Each plastic grip panel of a pocket knife is held to its brass side plate by two small fasteners, besides a larger pin through the whole handle. Datum: the plate's inner face, with height measured outward.

- Plate: 0 to 0.8 mm, hole 1.7 mm, with a 90° countersink 2.4 mm across on the inner face.
- Panel: acetal, 0.8 to 3.1 mm, hole 1.7 mm, with a recess 2.5 mm across from 2.5 mm upward.
- A blade and spring slide across the inner face, so nothing may stand above it.
- The outer end shows. It should look finished and feel smooth in the hand, standing no more than 0.3 mm above the panel.
- It must never work loose or need tightening, in sweat and oil.
- The panel must not crack as it is fitted.
- Needed: 400,000 a year.

Nothing here is ever undone, and at 400,000 a year a headed wire rivet is the cheapest fastener that can't unscrew. Brass matches the plate, resists sweat and is soft enough to set with light force.

The head is formed first, on the panel side, so the plastic only has to seat it. It is 2.3 mm across and lies in the 2.5 mm recess with 0.1 mm all round. That is 1.4 times the 1.6 mm wire, an easy cold-heading ratio. A 0.4 mm rim carries a 0.4 mm dome, whose top stands 0.2 mm above the panel: smooth to the finger, and too low to catch.

The tail is set on the metal side, where the blow can't crack acetal. It spreads into the countersink as a 45° cone, 2.4 mm across and 0.4 mm deep, and finishes flush with the inner face, clear of the sliding blade. The shank has 0.1 mm of play in the 1.7 mm holes, so panel and plate line up without force.

CAD program (CadQuery, mm):

```python
"""Scale rivet."""

import math

import cadquery as cq

LINER_T = 0.8  # the liner is the brass side plate
RIVET_D = 1.6
RIVET_HEAD, RIVET_DOME = 2.3, 0.4
RIVET_SINK = 2.4  # countersink inside the liner
HEAD_SEAT = 1.7
HEAD_RIM = 0.4


def domed(shank, head, dome, seat):
    """Half section of a shank from z = 0, with a domed head on its seat."""
    rim, top = (head / 2, seat + HEAD_RIM), (0, seat + HEAD_RIM + dome)
    radius = ((head / 2) ** 2 + dome**2) / (2 * dome)
    half = math.atan2(dome, head / 2)  # half the angle from top to rim
    mid = (radius * math.sin(half), top[1] - radius * (1 - math.cos(half)))
    return (
        cq.Workplane("XZ")
        .polyline([top, (0, 0), (shank / 2, 0), (shank / 2, seat), (head / 2, seat), rim])
        .threePointArc(mid, top)
        .close()
    )


sink = cq.Workplane(
    obj=cq.Solid.makeCone(RIVET_SINK / 2, RIVET_D / 2, (RIVET_SINK - RIVET_D) / 2)
)

result = (
    domed(RIVET_D, RIVET_HEAD, RIVET_DOME, LINER_T + HEAD_SEAT)
    .revolve(360, (0, 0, 0), (0, 1, 0))
    .union(sink)
)
```
